- Covers the tail of a motor that sticks out through the side plate of a robot arm, and the cables that pass it.
- Datum: motor axis at the plate's outer face; x along the arm.
- Motor: 40 mm square, 54 mm over its corners, standing 30 mm out.
- The plate's window runs from x -54 to 30 and y ±30, and must be covered.
- M3 threads in the plate at (±20, ±36).
- A 14 mm cable sleeve arrives along x at y 0 and a 12 mm one leaves, both with their axes 9.3 mm above the plate. Between, a 7 mm lead ends in the motor's side that faces the 14 mm sleeve. Leads of 6 and 6.5 mm pass the motor on one side, one above the other, and a 4 mm lead comes up through the window and passes on the other.
- The cover must come off with the cables in place.
- Leaves brush past; drips. No load but knocks.
- Ten a year.

This is a deep, rounded shell with screw wells, and ten a year do not pay for a mould. It is printed in PA12 powder, which is tough enough for knocks and needs no supports inside.

The outline is 140 x 84 mm with round ends, so it covers the window and leaves slide off it. Inside it is 62 mm wide, which leaves 11 mm on each side of the motor for leads of up to 6.5 mm. The room is 35.5 mm high, 5.5 mm more than the motor.

The screws at y ±36 set the wall. Their wells are 6.5 mm wide and keep 1.75 mm to the inside, so the wall is 11 mm thick. I keep that all round for a simple shape and accept about 0.14 kg. The heads sit 5 mm above the plate, so M3 x 10 screws reach.

Each end has a mouth 16 mm wide and 18.5 mm high, open toward the plate. The cover therefore drops over the sleeve, and nothing is threaded through it.

The mouth where the 12 mm sleeve leaves faces upward when the arm is raised. Left bare, it stands open by 2 mm at each side of the sleeve and 3.2 mm above it, and water runs in onto the motor and its plug. I close it with self-adhesive strip of soft closed-cell foam, 5 mm thick and 11 mm wide. One turn goes round the sleeve and reaches 11 mm from its axis. The mouth's corners at the plate lie 12.3 mm from that axis, so a 16 mm length is first stuck across the plate, under the sleeve, to fill them. The cover squeezes the foam to less than half as it goes on, and leaves it in place when it comes off. The other mouth stays open as the drain.

The part in CadQuery (millimetres):

```python
"""Motor cover."""

import cadquery as cq

CLEAR = {3: 3.4, 4: 4.5, 5: 5.5, 6: 6.6, 8: 9, 10: 11}


def corners(x, y, at=(0, 0)):
    return [(at[0] + i * x, at[1] + j * y) for i in (-1, 1) for j in (-1, 1)]


COVER_SCREWS = corners(20, 36)
COVER_HALF = 28
COVER_ROOM, COVER_WELL = 31, 6.5  # half the motor cover's inside, and the wells of its screws, which keep 1.75 of wall to it
CLIP_D = 14

part = (
    cq.Workplane("XY")
    .slot2D(2 * (COVER_HALF + 42), 2 * 42)
    .extrude(38)
    .faces(">Z")
    .edges()
    .fillet(8)
)

room = cq.Workplane("XY").slot2D(2 * (COVER_HALF + COVER_ROOM), 2 * COVER_ROOM).extrude(35.5)
part = part.cut(room)

# a mouth at each end: the cover goes on over the harness, and foam closes the mouth round the 12 mm sleeve
mouths = cq.Workplane("YZ").slot2D(37, CLIP_D + 2, 90).extrude(75, both=True)
part = part.cut(mouths)

holes = cq.Workplane("XY").pushPoints(COVER_SCREWS).circle(CLEAR[3] / 2).extrude(5)
wells = cq.Workplane("XY").workplane(offset=5).pushPoints(COVER_SCREWS).circle(COVER_WELL / 2).extrude(38 - 5)
part = part.cut(holes).cut(wells)

result = part
```
